This lid closes the oil room of a steered gearbox. It lies clamped between the cast housing below and a ring gear above, and turns with them.

Datum: the steering axis, and the ring gear's lower face as z 0. The housing's rim is machined to suit the lid, up to 8 mm thick.

- Housing flange: radius 112. Five M10 screws and two 10 mm dowels pass through on a 196 mm circle, screws at 56, 112, 180, 248 and 304°, dowels at 82 and 278°.
- Spur gear bowl: centred at x 78.75, outer radius 79, with M6 threads at x 141.5, y ±36.3.
- A shaft end at x 78.75 reaches z −3; its nut is 35 mm across and reaches z −5.
- A pinion's 25 mm neck passes through the centre; its teeth, 34.5 mm across, go down through the lid at fitting. A 10 mm breather opens above at x −35.5 and must reach the oil room's air.
- Fixed steering pinions pass over the bowl at z +2.

Pressure may reach 0.5 bar. The wheel's 7 kN passes through the joint.

A flat plate, squeezed between two machined faces, can carry the wheel's load and seal with flange sealant. I take 6 mm S235: laser-cut, drilled in a jig, recessed on the mill and zinc plated.

The outline joins two circles: radius 112 to match the flange, and radius 82 over the bowl, 3 mm past its rim. Seven 11 mm holes pass the screws and dowels.

The middle opening is 84 mm, far wider than the pinion needs. It forms a gallery that reaches the breather, whose far edge lies 40.5 mm out, and so lets air from the oil room get there.

The shaft's end would stand 3 mm into the plate. A recess 38 mm across and 4.5 mm deep, cut from below, leaves 1.5 mm over it. It stays blind to keep the oil in; at 0.5 bar the remaining 1.5 mm skin sees about 6 MPa.

The pinions pass only 2 mm above, so the two M6 screws over the bowl are countersunk.

The part in FreeCAD (millimetres):

```python
"""Gear lid, drawn with its lower face at z 0; the ring gear's lower face, the brief's z 0, is at z 6 here."""

import math
import FreeCAD as App
import Part
from FreeCAD import Vector

SPUR_MODULE = 1.5
PINION_TEETH = 21
GEAR_TEETH = 84
SPUR_CENTRE = SPUR_MODULE * (PINION_TEETH + GEAR_TEETH) / 2
GEAR_LID_T = 6
GALLERY_D = 84
CASE_R = 112
BOWL_R = 79
CASE_CIRCLE, CASE_SCREWS, CASE_DOWELS = 196, (56, 112, 180, 248, 304), (82, 278)
BOWL_CIRCLE, BOWL_ANGLES, NUT_RECESS_D, NUT_RECESS_H = 145, (30, 330), 38, 4.5


def polar(radius, angle):
    return radius * math.cos(math.radians(angle)), radius * math.sin(math.radians(angle))


def holes(diameter, *places):
    return [Part.makeCylinder(diameter / 2, GEAR_LID_T + 2, Vector(x, y, -1)) for x, y in places]


def sunk(diameter, clear, *places):
    """Holes for ISO 10642 screws."""
    head_r = 1.12 * diameter
    sink = head_r - clear / 2  # 90 degree countersink
    heads = [Part.makeCone(clear / 2, head_r, sink, Vector(x, y, GEAR_LID_T - sink)) for x, y in places]
    shanks = [Part.makeCylinder(clear / 2, GEAR_LID_T, Vector(x, y, 0)) for x, y in places]
    return [shank.fuse(head) for shank, head in zip(shanks, heads)]


GEAR_LID_SCREWS = [(SPUR_CENTRE + x, y) for x, y in (polar(BOWL_CIRCLE / 2, a) for a in BOWL_ANGLES)]

# the outline: the case's circle and the bowl's, joined where they cross
lobe_r = BOWL_R + 3
cross_x = (CASE_R**2 - lobe_r**2 + SPUR_CENTRE**2) / (2 * SPUR_CENTRE)
cross_y = math.sqrt(CASE_R**2 - cross_x**2)
upper, lower = Vector(cross_x, cross_y, 0), Vector(cross_x, -cross_y, 0)
outline = Part.Wire([
    Part.Arc(upper, Vector(-CASE_R, 0, 0), lower).toShape(),
    Part.Arc(lower, Vector(SPUR_CENTRE + lobe_r, 0, 0), upper).toShape(),
])
lid = Part.Face(outline).extrude(Vector(0, 0, GEAR_LID_T))

cuts = holes(GALLERY_D, (0, 0))
cuts += holes(11, *[polar(CASE_CIRCLE / 2, a) for a in CASE_SCREWS + CASE_DOWELS])
cuts.append(Part.makeCylinder(NUT_RECESS_D / 2, NUT_RECESS_H, Vector(SPUR_CENTRE, 0, 0)))  # clears the bevel shaft's nut; blind, to keep the oil in
cuts += sunk(6, 6.6, *GEAR_LID_SCREWS)
for tool in cuts:
    lid = lid.cut(tool)

result = lid.removeSplitter()
Part.show(result)
```
